At each wheel of a patrol robot a track rod sets the wheel's direction. This part links the rod's ball joint to the wheel carrier.

- Datum: where the axle line meets the carrier's flat inboard face.
- The carrier has two M8 threads in that face, 38 mm toward the vehicle's middle and 16 mm above and below the axle. The face ends 48 mm toward the vehicle's middle.
- The ball joint's M12 stud stands upright, 76 mm toward the vehicle's middle and 40 mm inboard of the face. The ball's centre is 29 mm above the axle; the stud's shoulder sits 22 mm below it and grips 14 mm.
- Worst load: 4.06 kN along the axle's direction, push or pull, at the ball.
- Wet, muddy service; low unsprung mass.
- Needed at left and right wheels, 400 a year in all.

The stud's grip fixes the lever at 14 mm thick, centred on axle height, with a 12.1 mm hole. That makes the part symmetrical top to bottom, so one piece fits both sides of the vehicle.

The ball stands 29 mm above the lever's middle, so the load also twists it with 4.06 × 29 = 118 N m. I therefore choose 7075-T6 and let the lever widen toward a foot of 50 × 32 × 10 mm. The foot spreads the twist over the carrier's face, though only 18 of its 32 mm bear there; the other 14 mm stand out past the face's edge.

A pull tries to lift the foot about its edge, 8 mm from the screws. That puts 4.06 × 46/8/2 = 11.7 kN on each, and the twist adds 3.7 kN to one of them. A push tips the foot about the edge of the carrier's face, and puts only 4.06 × 28/10/2 = 5.7 kN on each. The M8 screws should be class 12.9.

The profile is milled from both sides with 8 mm radii at the lever's corners, then drilled and anodised against road dirt.

The lever's flat sides meet the foot in a 1.5 mm radius, left by the cutter. The lever is 41 × 14 mm there, and the load bends it to and fro with 4060 × 29/(41 × 14²/6) = 88 N/mm² before any notch is counted, so at a sharp corner a crack could start and cost the steering. The screw heads stand 2.5 mm from the lever and clear the radius by 1 mm. The foot's free end slants with the lever's outline, from 32 mm long at the carrier to 41 mm at the lever. That costs 4 g, and lets the radius run straight across the lever's whole width.

CAD program (FreeCAD, mm):

```python
"""Steering arm. The origin is on the axle in the wheel's middle plane, 19 mm outboard of the carrier's face; x points to the vehicle's middle, z outboard."""

import FreeCAD as App
import Part
from FreeCAD import Vector

WHEEL_Y = 459  # half the track
CLEAR = {3: 3.4, 4: 4.5, 5: 5.5, 6: 6.6, 8: 9, 10: 10.5, 12: 12.5}
EAR_T = 14
SLAB = (440, 473)
UPRIGHT_TAPS = (16, 38)
TIE_BALL = (-76, 400, 284)
CORNER_R = 1.5  # where the lever's sides meet the foot; 1 clear of the screw heads

face, ball, (dz, dx) = SLAB[0] - WHEEL_Y, (-TIE_BALL[0], TIE_BALL[1] - WHEEL_Y), UPRIGHT_TAPS
width = 2 * (dz + 9)

# lever and foot; the slope starts 0.5 past the foot, so that the corner's radius ends cleanly
lever = [
    (dx - 8, face - 10.5),
    (dx + 8, face - 22),
    (ball[0] - 12, ball[1] - 13),
    (ball[0] + 14, ball[1] - 13),
    (ball[0] + 14, ball[1] + 8),
    (dx + 24, face),
    (dx - 8, face),
]
points = [Vector(x, -width / 2, z) for x, z in lever]
arm = Part.Face(Part.makePolygon(points + points[:1])).extrude(Vector(0, width, 0))
arm = arm.makeFillet(8, [e for e in arm.Edges if e.BoundBox.YLength > 1 and e.CenterOfMass.z < face - 11])

cuts = []
for y in (EAR_T / 2, -60):  # milled away beside the lever, down to the foot
    box = Part.makeBox(120, 60 - EAR_T / 2, 80, Vector(0, y, face - 90))
    cuts.append(box.makeFillet(CORNER_R, [e for e in box.Edges if e.BoundBox.XLength > 1]))
cuts.append(Part.makeCylinder(12.1 / 2, 2 * EAR_T, Vector(ball[0], -EAR_T, ball[1]), Vector(0, 1, 0)))
for y in (dz, -dz):
    cuts.append(Part.makeCylinder(CLEAR[8] / 2, 10, Vector(dx, y, face - 10)))

for tool in cuts:
    arm = arm.cut(tool)

result = arm
Part.show(result)
```
